Needed: a catch that keeps a 6.5 kg battery seated in a drone, closes by itself when the battery is pushed down, and opens with one thumb.

Datum: the deck's top face and the battery's flat back.
- The back has a recess 50 mm wide and 16 mm deep. Its floor, the ledge to hold, is 58.2 mm above the deck; it is open to the battery's top at 89 mm.
- The catch stands on two pads 4 mm above the deck, 19 mm behind the battery and 12 mm either side of the middle, over M4 threads in the frame. A rib of the same height crosses 33 mm behind.
- A 3 mm flange covers the deck up to 8 mm behind the battery. The deck ends at 38 mm.

If the drone tips over, the battery hangs on the catch with 64 N. Several battery changes an hour, in sun, dust and spray. 4,000 a year.

A single springy moulding does all of it, with no pivot or separate spring. I choose acetal, which bears repeated bending well, in a black UV-stabilised grade, since plain acetal turns brittle in the sun.

A leaf 3 mm thick and 44 mm wide rises 1.5 mm behind the battery. Its barb reaches 4.5 mm over the ledge, with 0.8 mm of play. To clear the battery it bends 4.5 mm over a length of 51 mm. The strain is 1.5 × 3 × 4.5 / 51² = 0.8 %, at about 22 N, since draft thins the leaf toward its sides. The barb's sloping top lets the battery push it aside, and the leaf ends 4 mm below the battery's top, within reach of the thumb.

A gusset behind the leaf stops it after 6.5 mm, so a hard push can't overbend it.

With the battery hanging on the barb's very tip, the leaf gives by some 3 mm of its 4.5 mm bite, so it should still hold; this is to be tested in the heat.

The 4 mm foot clears the flange. The part is moulded on its side, and a slide forms the screw holes.

The part in CadQuery (millimetres):

```python
"""Battery latch. A leaf whose barb snaps over the battery's ledge; the thumb pushes it back as far as the gusset.
z is up and y runs backward; the deck's top face is at z = 458 and the battery's back at y = 137."""

import math
import cadquery as cq

CLEAR = {3: 3.4, 4: 4.5, 5: 5.5, 6: 6.6}
DRAFT, PIN_DRAFT = 1, 0.6
ARM_Z = 415
BEAM_H = 80
FRAME_TOP = ARM_Z + BEAM_H / 2
DECK_T = 3
DECK_TOP = FRAME_TOP + DECK_T
BATTERY_Y = 77
BATTERY_L = 120
LATCH_Y, LATCH_Z, LATCH_W, LATCH_T, LATCH_BITE, LATCH_SCREWS = 138.5, 517, 44, 3, 4.5, [(-12, 156), (12, 156)]
LATCH_FOOT, LATCH_SOLE, LATCH_HEEL, LATCH_TOP = DECK_TOP + 4, 4, 172, 543


def slope(degrees):
    return math.tan(math.radians(degrees))


def inset(points, by):
    """The counterclockwise polygon with every side moved inward."""
    corners = [cq.Vector(*p) for p in points]
    sides = list(zip(corners, corners[1:] + corners[:1]))
    normals = [cq.Vector(0, 0, 1).cross(b - a).normalized() for a, b in sides]
    moved = [p + (m + n) * (by / (1 + m.dot(n))) for p, m, n in zip(corners, normals[-1:] + normals, normals)]
    return [(p.x, p.y) for p in moved]


def block(points, width, draft):
    """A YZ outline, full size at x = 0 and narrowing with draft to both sides."""
    end = inset(points, width / 2 * slope(draft))
    return (
        cq.Workplane("YZ", origin=(-width / 2, 0, 0))
        .polyline(end).close()
        .workplane(offset=width / 2)
        .polyline(points).close()
        .workplane(offset=width / 2)
        .polyline(end).close()
        .loft(ruled=True)
    )


BATTERY_BACK = BATTERY_Y + BATTERY_L / 2

y, back, tip, sole, knee = LATCH_Y, LATCH_Y + LATCH_T, BATTERY_BACK - LATCH_BITE, LATCH_FOOT + LATCH_SOLE, LATCH_Z + LATCH_T
profile = [
    (y, LATCH_FOOT), (LATCH_HEEL, LATCH_FOOT), (LATCH_HEEL, sole), (back + 1, sole), (back, sole + 1), (back, knee), (tip + 4, knee),
    (back + 3, LATCH_TOP), (y + 3, LATCH_TOP), (tip, LATCH_Z + 1.5), (tip, LATCH_Z), (y, LATCH_Z),
]
gusset = [(back + 6.5, sole - 1), (LATCH_HEEL - 1, sole - 1), (back + 10, knee - 1), (back + 6.5, knee - 1)]

holes = (
    cq.Workplane("XY", origin=(0, 0, LATCH_FOOT - 1))
    .pushPoints(LATCH_SCREWS)
    .circle(CLEAR[4] / 2)
    .extrude(LATCH_SOLE + 2)
)

result = block(profile, LATCH_W, PIN_DRAFT).union(block(gusset, 3, DRAFT)).cut(holes)
```
